At the discharge end of each compressor rotor, a roller bearing and a thrust bearing share one 170 mm bore. Design the ring that keeps their outer rings apart and brings them oil.

The inner rings stand 15 mm apart on a ground spacer of 100 mm diameter, which turns with the shaft. The outer rings need the same distance: any difference shifts the rotor, whose end clearance is only 0.10 mm. At assembly that clearance is measured, and set by grinding one of the two spacers. The outer rings' side faces run from 148 to 166 mm diameter. A disc spring clamps the stack with 27 kN. The rotor's gas thrust presses the same way through the ring: at most 102 kN, from 24 bar on the whole of a 233 mm rotor end.

Pressurised oil arrives through an 8 mm drilling that breaks into the bore midway between the bearings. On one rotor the drilling goes on beyond the bore to feed the shaft seal, so oil must get past the ring. Both bearings need a small, steady share.

Two per compressor, 120 a year.

The length matters most here, because it helps to set a 0.10 mm clearance. The ring is turned from C45 tube, and its faces are then ground together with the inner spacer, so that both come out at the same 15 mm. That alone doesn't settle the clearance, as the two rings of the roller bearing may differ in width by 0.15 mm. So it is measured at assembly: if it is too small, this ring is ground shorter; if it is too large, the inner spacer is.

It measures 169.9 mm outside, to slide into the 170 mm bore. Its 150 mm hole keeps it on the bearings' outer rings and well clear of the turning spacer.

A groove 9 mm wide and 2.95 mm deep runs round the outside, in line with the 8 mm drilling. Oil can reach the far side, and the shaft seal beyond it, whichever way the ring is turned. The 3 mm lands beside the groove have 0.05 mm of play all round and only slow the oil. The bearings' outer rings, clamped on the ground faces and close in the bore, hold it in.

Two 1.5 mm holes lead inward at mid-length and meter the oil to the space between the bearings.

At the groove, 3,450 mm² of steel remain, so the 27 kN spring and 102 kN of gas thrust together load it to only 37 MPa. C45 yields at about 300 MPa or more.

The part in FreeCAD (millimetres):

```python
"""Outer spacer."""

import FreeCAD as App
import Part
from FreeCAD import Vector

X = Vector(1, 0, 0)
Z = Vector(0, 0, 1)
ORIGIN = Vector(0, 0, 0)
OUTLET_BEARING = (170, 39)
BEARING_SPACER = 15


def turned(profile):
    """Revolves a profile of radius and height about Z."""
    points = [Vector(u, 0, v) for u, v in profile]
    return Part.Face(Part.makePolygon(points + points[:1])).revolve(ORIGIN, Z, 360)


def grooved(r, starts, width, depth):
    """Corners of grooves in a rising profile; a negative depth goes outward from a bore."""
    return [p for z in starts for p in ((r, z), (r - depth, z), (r - depth, z + width), (r, z + width))]


def cross_holes(d, outer, inner, z, ways=(X, -X)):
    """Holes through the wall of a sleeve."""
    return [Part.makeCylinder(d / 2, (outer - inner) / 2 + 2, Z * z - way * (outer / 2 + 1), way) for way in ways]


def outer_spacer_holes():
    return cross_holes(1.5, OUTLET_BEARING[0] - 6, OUTLET_BEARING[0] - 20, BEARING_SPACER / 2)


r, bore = OUTLET_BEARING[0] / 2 - 0.05, OUTLET_BEARING[0] / 2 - 10
spacer = turned([(bore, 0), (r, 0), *grooved(r, [3], BEARING_SPACER - 6, 2.95), (r, BEARING_SPACER), (bore, BEARING_SPACER)])
spacer = spacer.cut(outer_spacer_holes())

result = spacer
Part.show(result)
```
